Design the foot plate of a welded bracket that holds a track table beside an upright. Positions are from the upright's axis, x along the table and y negative toward the front.

1. It bolts to a flat top plate with M10 threads at x = −240, 0 and 240 on y = −216, and at x = −222, 0 and 222 on y = −105.
2. Two 8 mm dowels stand in that plate at x = ±153, y = −216. They set the bracket's place, and the two pieces are drilled apart.
3. Two 10 mm ribs stand on it at x = ±205, from y = −214 to −90, with web feet outside them to x = −250 and 255.
4. The upright's own flange begins at y = −80. The top plate ends at y = −270.
5. The track pushes with up to 1.8 kN, 172 mm above the top plate, in any level direction. At its far end, x = 549, it pushes along y.

Yearly need: 40.

The plate has to sit flat after heavy welding on one side. I plasma-cut it from S235, 3 mm thicker than its final 12, and face the underside once ribs and web are on.

It measures 510 × 144 mm. That carries both ribs and the web's feet, surrounds the screws' washers, and stops 4 mm short of the upright's flange. The 20 mm washers at x = ±222 lie only 2 mm from the ribs, so a fillet weld there would lift them. I end the ribs' outer welds at y = −120, 5 mm short of the washers; the inner ones run to the end.

The worst push is across the plate at the track's far end, outside the ribs. The near rib then takes 1,800 × (549 + 205) / 410 = 3,310 N, which gives 3,310 × 0.172 = 569 N·m over 111 mm between the screw rows. That is 5.1 kN, and I count it all on the one M10 screw beside that rib. In class 8.8 it is tightened to about 25 kN, so the joint stays shut. The last 30 mm of each rib hold by the inner weld alone: I give it a 4 mm throat, where the same 5.1 kN makes 43 MPa, which is little for S235. The screws pass through 11 mm holes.

For the dowels I ream one hole and mill one slot of the same width, free by 1 mm each way along their line. The hole places the bracket and the slot stops it turning, so an error in the 306 mm spacing doesn't jam it. Both are cut in the faced underside.

CAD program (CadQuery, mm):

```python
"""Bracket base."""

import cadquery as cq

CLEAR = {3: 3.4, 4: 4.5, 5: 5.5, 6: 6.6, 8: 9, 10: 11, 12: 13.5, 16: 17.5}
LEAD = 0.5  # lead-in chamfer of seats, spigots and shaft ends
DOWEL_FLOAT = 1  # the second dowel of a pair stands in a slot, free by so much each way along the line between them
PLATE_T = 12
BASE_X, BASE_Y = 255, (-228, -84)
BASE_SCREWS = [(x, -216) for x in (-240, 0, 240)] + [(x, -105) for x in (-222, 0, 222)]  # the tap must pass the walls under the top plate
BASE_DOWELS = [(x, -216) for x in (-153, 153)]

# The ribs' outer welds end at y = -120, clear of the washers at x = -222 and 222
plate = (
    cq.Workplane("XY")
    .box(2 * BASE_X, BASE_Y[1] - BASE_Y[0], PLATE_T, centered=(True, False, False))
    .translate((0, BASE_Y[0], 0))
    .edges("|Z")
    .fillet(2)
)

# For a pair of dowels in line along x: a reamed hole locates the piece, and a slot of the same width clocks it
doweled = (
    plate
    .pushPoints(BASE_DOWELS[:1])
    .circle(8 / 2)
    .cutThruAll()
    .pushPoints(BASE_DOWELS[1:])
    .slot2D(2 * DOWEL_FLOAT + 8, 8)
    .cutThruAll()
    .edges(cq.selectors.BoxSelector((-160, -222, -1), (160, -210, 1)))
    .chamfer(LEAD)
)

result = doweled.pushPoints(BASE_SCREWS).circle(CLEAR[10] / 2).cutThruAll()
```
